Four battery packs lie side by side in a drone's bay, 152 mm from middle to middle, each 130 mm wide, 330 mm long and 7 kg. The bay's side walls stand 0.8 mm from the outer packs. One of these pieces lies on the floor between each two and guides them as they are pushed in from the tail by hand, often in the dark. At the end of their way the packs meet plugs that can float 1.5 mm. From the middle of the bay, M4 threads under the floor lie at 0 ± 11 and ±200 ± 11 mm lengthwise. In the middle gap two M8 rods also rise, at ±27 mm. A 5 mm hold-down strip is screwed on top, and must enter a groove in the packs between 9.6 and 15.4 mm above the floor. The bay's door is 292 mm aft. 150 are needed a year.

The gap between packs is 22 mm, and the plugs forgive 1.5 mm. A rail 20 mm wide leaves 1 mm to the pack on either side, so each pack, between two rails or a rail and a wall, arrives within the plug's float. That is too tight to find by hand, so over the last 30 mm at the tail the rail narrows to a 4 mm point. There a pack may be 9 mm off and is still led in.

The height is 10 mm, which puts the strip on top between 10 and 15 mm, inside the packs' groove. The rail is 468 mm long, from 218 mm ahead of the middle to 250 mm aft, short of the door.

Acetal slides without grease and doesn't scratch the packs. The outline is flat, so it is laser-cut from plate. The six 4.5 mm screw holes and two 9 mm rod holes are drilled in a jig. All three rails get the rod holes, which keeps them one part.

The part in FreeCAD (millimetres):

```python
"""Battery rail."""

import FreeCAD as App
import Part
from FreeCAD import Vector

CLEAR = {3: 3.4, 4: 4.5, 5: 5.5, 6: 6.6, 8: 9}  # clearance holes, ISO 273
STRUT_STEP = 200
CLAMP_SCREW_Y = 11
RAIL_W, RAIL_H, RAIL_Y, RAIL_POINT = 20, 10, (-218, 250), (4, 30)  # the point leads a pack into its lane
ROD_Y = 27


def both(x, y):
    return [(x, y), (x, -y)]


def holes(points, d):
    return [Part.makeCylinder(d / 2, RAIL_H + 2, Vector(x, y, -1)) for x, y in points]


RAIL_HOLES = [k * STRUT_STEP + s * CLAMP_SCREW_Y for k in (1, 0, -1) for s in (1, -1)]


def pointed_strip(width, start):
    """The corners of a strip from that place to the rails' point at the tail."""
    half = [(width / 2, start), (width / 2, RAIL_Y[1] - RAIL_POINT[1]), (RAIL_POINT[0] / 2, RAIL_Y[1])]
    return half + [(-x, y) for x, y in half[::-1]]


corners = [Vector(x, y, 0) for x, y in pointed_strip(RAIL_W, RAIL_Y[0])]
rail = Part.Face(Part.makePolygon(corners + corners[:1])).extrude(Vector(0, 0, RAIL_H))
rail = rail.cut(holes([(0, y) for y in RAIL_HOLES], CLEAR[4]) + holes(both(0, ROD_Y), CLEAR[8]))

result = rail
Part.show(result)
```
